- Passes the lift force along a pallet fork, from a crank at the heel to the roller arm near the tip. It works in compression.
- Pin centres: 865 mm apart.
- Both ends screw into clevises with M16 x 1.5 threads. The thread starts 75 mm from the pin and breaks into the clevis's slot at 53 mm, where other parts swing.
- An 8 mm high nut locks each clevis. Turning a clevis sets the fork's level.
- Force: 25 kN with the rated load, about 32 kN if an overload opens the relief valve.
- Room: the fork's deck comes within 16 mm of the rod's axis. Sideways there is at least 25 mm.
- It hangs close to a dusty warehouse floor.
- Quantity: 800 a year.

Buckling decides this part, because it is long and only pushed. At 28 mm diameter and 865 mm between pins it buckles at 83 kN, 2.6 times the overload. A 24 mm bar would buckle at 45 kN, which leaves too little for a bent or knocked rod. The deck allows 32 mm at most, so 28 keeps about 2 mm of air.

- Length is 755 mm. Each end stops 2 mm short of the clevis's slot, with 20 mm of thread engaged.
- Each end has 32 mm of M16 x 1.5 thread: 20 for the clevis, 8 for the nut and 4 for adjustment.
- A 13.6 mm undercut ends the thread. It is the smallest section, and 32 kN puts 220 MPa on it, so I choose 42CrMo4.

It starts as bright bar, so only the ends are turned. Zinc plating protects it near the floor.

CAD program (build123d, mm):

```python
"""Push rod."""

import math
from build123d import *

sin, cos, tan = (lambda angle, f=f: f(math.radians(angle)) for f in (math.sin, math.cos, math.tan))


def polar(radius, angle, about=(0, 0)):
    return about[0] + radius * cos(angle), about[1] + radius * sin(angle)


LIFT = 115
ROLLER_D = 74
ARM_L = 135
ARM_LEVER = 35
ARM_SPREAD = 115
PIVOT = (1085, 30)
ARM_DROP = math.degrees(math.asin((PIVOT[1] + LIFT - ROLLER_D / 2) / ARM_L))
ARM_PIN = polar(ARM_LEVER, ARM_SPREAD - ARM_DROP, PIVOT)
CRANK = (230, 100)
CRANK_LEVER = 45
CRANK_SWING = 8
CRANK_PIN = polar(CRANK_LEVER, 270 + CRANK_SWING, CRANK)
CLEVIS_THROAT = 53
CLEVIS_BACK = 75
ROD_D, ROD_THREAD, ROD_NUT = 28, 16, 8  # 25 kN with the rated load; it buckles at 83
ROD_SPAN = math.dist(ARM_PIN, CRANK_PIN)
ROD_L = round(ROD_SPAN - 2 * (CLEVIS_THROAT + 2))


def rounded_path(points):
    """An open line through points; a third number rounds that corner."""
    with BuildLine() as line:
        start = Vector(points[0][:2])
        for before, here, after in zip(points, points[1:], points[2:]):
            corner, radius = Vector(here[:2]), here[2] if len(here) > 2 else 0
            a, b = (Vector(before[:2]) - corner).normalized(), (Vector(after[:2]) - corner).normalized()
            back = radius / tan(a.get_angle(b) / 2)
            if (corner + a * back - start).length > 1e-6:
                Line(start, corner + a * back)
            if radius:
                TangentArc(corner + a * back, corner + b * back, tangent=-a)
            start = corner + b * back
        Line(start, points[-1][:2])
    return line.wire()


def outline(points, mode=Mode.ADD):
    """A closed shape through points, in the sketch that is open."""
    middle = tuple((a + b) / 2 for a, b in zip(points[0][:2], points[-1][:2]))
    add(Face(rounded_path([middle, *points, middle])).clean(), mode=mode)


def chamfered(profile):
    """A turned profile of (diameter, z, chamfer) as (radius, z) points; a negative chamfer is a radius, and stays as the third number."""
    flat, out = [Vector(p[0] / 2, p[1]) for p in profile], []
    for k, (p, here) in enumerate(zip(profile, flat)):
        size = p[2] if len(p) > 2 else 0
        if size > 0:
            out += [tuple(here + (flat[n % len(flat)] - here).normalized() * size)[:2] for n in (k - 1, k + 1)]
        else:
            out.append((here.X, here.Y, -size))
    return out


def half_section(profile):
    with BuildSketch(Plane.XZ) as section:
        outline(chamfered(profile))
    return section.sketch


ROD_END = round(CLEVIS_BACK - CLEVIS_THROAT - 2 + ROD_NUT + 8)
PUSH_ROD = [(0, 0), (ROD_THREAD, 0, 1.2), (ROD_THREAD, ROD_END - 4), (13.6, ROD_END - 4), (13.6, ROD_END), (ROD_D, ROD_END, 1),
            (ROD_D, ROD_L - ROD_END, 1), (13.6, ROD_L - ROD_END), (13.6, ROD_L - ROD_END + 4), (ROD_THREAD, ROD_L - ROD_END + 4), (ROD_THREAD, ROD_L, 1.2), (0, ROD_L)]
profile = PUSH_ROD

with BuildPart() as p:
    revolve(half_section(profile), Axis.Z)

result = p.part
```
